A leg prosthesis hangs from a rounded plastic hip socket, but its metal seat and side post are flat. This part fills the space between them.

Datum: the hip axis at the thigh's centre plane; x outward, y forward, z up, in mm.

- Socket: side at x 43, back near y −108, front near y 82, upright corners of radius 62. Its floor is at z −37 at x −70 and rises outward by 3°, with a bowl edge of radius 58. The real wall varies from socket to socket; a scan is supplied.
- Seat: flat face at z −40, from x −42 to 53 and y −70 to 45, with its outer front corner cut back to y 30. Two M4 screws pass from the socket at x −34, y −34 and 8.
- Post: y −42 to 30, from z −40 upward. It stands at x 43 to 53, with a foot reaching in to x 20.
- A rail at x −23 to −15 rises in front along the line from y 48, z −50 to y 82.5, z −9. Above that, it and its covers, x −30 to 15, go straight up at y 82.5 to z 46.
- Stay inside x 53.
- Load: up to 1,650 N downward, centred on x −19.
- Two a year.

Every socket differs, so the inner face is made to a scan and bedded in gap-filling epoxy. At two a year that means nylon powder printing in PA12, which needs no tool.

The floor is a wedge, 3 mm thick at its inner edge, that turns the 3° slope into a flat seat. Its middle, from y −45 to 33 and inward of x −16, stays solid, because the rail's load rises there and the two screws pass in 5 mm holes. Over the 26 × 79 mm of it that rests on the seat, 1,650 N averages 0.8 MPa. The load's line at x −19 is only 3 mm from the solid's outer edge, though, so with no help from the ribs the pressure peaks there at 2 × 1,650 / (9 × 79) = 4.6 MPa. That is still about a tenth of PA12's strength of some 45 MPa.

Elsewhere a 3 mm skin and 3 mm ribs form five cells. They open towards the socket, so loose powder falls out before bonding. A slot with 0.5 mm of play on each side clears the post and its foot. The lower front corner is cut off at 45°, which keeps it clear of the rising rail. The widest point is x 52.

The part in CadQuery (millimetres):

```python
"""Socket filler. The ribbed build-up that gives the round socket a flat seat and side. A draped wall varies, so the inside is printed to a scan of its shell and bedded in gap-filling epoxy. This program draws the inside to the nominal socket: before printing, subtract the scan, as a solid grown by GLUE_LINE, in place of pelvis()."""

from math import cos, radians, sin, sqrt, tan
import cadquery as cq

APEX_X, BACK_Y, DRAFT = -78, -108, 3
FRONT_Y = 82
CORNER_R = 62
BOWL_R = 58
SEAM = 8
SOCKET_FLOOR = -37
SHELL_SIDE = 43
FILLER_SKIN = 2.5
FILLER_ROWS = [(-40, 52, 26), (15, 51, 34), (70, 50, 46), (126, 47, 58)]  # height, side, corner radius
FILLER_EDGE = [(-72, 11), (-40, 17), (-10, 28), (10, 45), (22, 66), (29, 95), (30, 124)]
FILLER_CHAMFER, GLUE_LINE, FILLER_WALL = (50, 40), 0.08, 3
FILLER_CELLS = [(-66, -120, -78), (-66, -75, -45.5), (-16, -42.5, -8), (-16, -5, 30.5), (-66, 33.5, 120)]  # from x, between y and y
SEAT_TOP = -40
SEAT_SCREWS = [(-34, -34), (-34, 8)]
UPRIGHT_T = 10
UPRIGHT_Y = (-42, 30)
TOE_X = 20
BRACKET_X = SHELL_SIDE + UPRIGHT_T

FLOOR = cq.Plane(
    origin=(APEX_X + SEAM, 0, SOCKET_FLOOR),
    xDir=(cos(radians(DRAFT)), 0, sin(radians(DRAFT))),
    normal=(-sin(radians(DRAFT)), 0, cos(radians(DRAFT))),
)


def back_y(x):
    return BACK_Y + (x - APEX_X) * tan(radians(DRAFT))


def front_y(x):
    return FRONT_Y - (x - APEX_X) * tan(radians(DRAFT))


def girth(side, inset, radius):
    """Plan of one half of the pelvis, inset from the socket's outside."""
    wall, x = inset / cos(radians(DRAFT)), side - inset
    corners = [
        (APEX_X, BACK_Y + wall),
        (x, back_y(x) + wall),
        (x, front_y(x) - wall),
        (APEX_X, FRONT_Y - wall),
    ]
    return cq.Sketch().polygon(corners + corners[:1]).vertices(">X").fillet(radius).reset()


def pelvis():
    """One half of the body model: upright at the hip, and round below."""
    below = cq.Workplane(FLOOR).workplane(offset=-GLUE_LINE).rect(400, 400).extrude(-50)
    return (
        cq.Workplane("XY", origin=(0, 0, SEAT_TOP))
        .placeSketch(girth(SHELL_SIDE, -GLUE_LINE, CORNER_R + GLUE_LINE))
        .extrude(130 - SEAT_TOP)
        .cut(below)
        .faces("<Z")
        .edges("not <X")
        .fillet(BOWL_R + GLUE_LINE)
    )


def filler_form(inset):
    """The filler's outside, or with inset the room inside its skin."""
    nose, rise = FILLER_CHAMFER
    rows = [
        girth(side - FILLER_SKIN, inset - FILLER_SKIN, r - inset).moved(cq.Location((0, 0, z)))
        for z, side, r in FILLER_ROWS
    ]
    above = (
        cq.Workplane("XZ", origin=(2 * inset, 0, -2 * inset))
        .spline(FILLER_EDGE)
        .lineTo(60, FILLER_EDGE[-1][1])
        .lineTo(60, 150)
        .lineTo(FILLER_EDGE[0][0], 150)
        .close()
        .extrude(130, both=True)
    )
    front = nose - inset * sqrt(2)
    chamfer = (
        cq.Workplane("YZ", origin=(-80, 0, 0))
        .polyline([
            (front, SEAT_TOP),
            (front + rise, SEAT_TOP + rise),
            (front + rise, 140),
            (100, 140),
            (100, SEAT_TOP),
        ])
        .close()
        .extrude(140)
    )
    return cq.Workplane("XY").placeSketch(*rows).loft().cut(above).cut(chamfer)


beyond_seam = cq.Workplane("YZ", origin=(APEX_X + SEAM, 0, 0)).rect(400, 400).extrude(-20)
filler = filler_form(0).cut(beyond_seam).cut(pelvis())

room = filler_form(FILLER_WALL)
for x, y0, y1 in FILLER_CELLS:
    cell = (
        cq.Workplane("XZ", origin=(0, y0, 0))
        .polyline([
            (x, SEAT_TOP + FILLER_WALL),
            (BRACKET_X, SEAT_TOP + FILLER_WALL),
            (BRACKET_X, 50),
            (x, 50 + 2 * (BRACKET_X - x)),
        ])
        .close()
        .extrude(y0 - y1)
    )
    filler = filler.cut(cell.intersect(room))

upright = cq.Workplane("XY", origin=(TOE_X - 0.5, UPRIGHT_Y[0] - 0.5, SEAT_TOP)).box(
    60 - (TOE_X - 0.5), UPRIGHT_Y[1] - UPRIGHT_Y[0] + 1, 140 - SEAT_TOP, centered=False
)
screws = cq.Workplane("XY", origin=(0, 0, SEAT_TOP)).pushPoints(SEAT_SCREWS).circle(5 / 2).extrude(8)

result = filler.cut(upright).cut(screws)
```
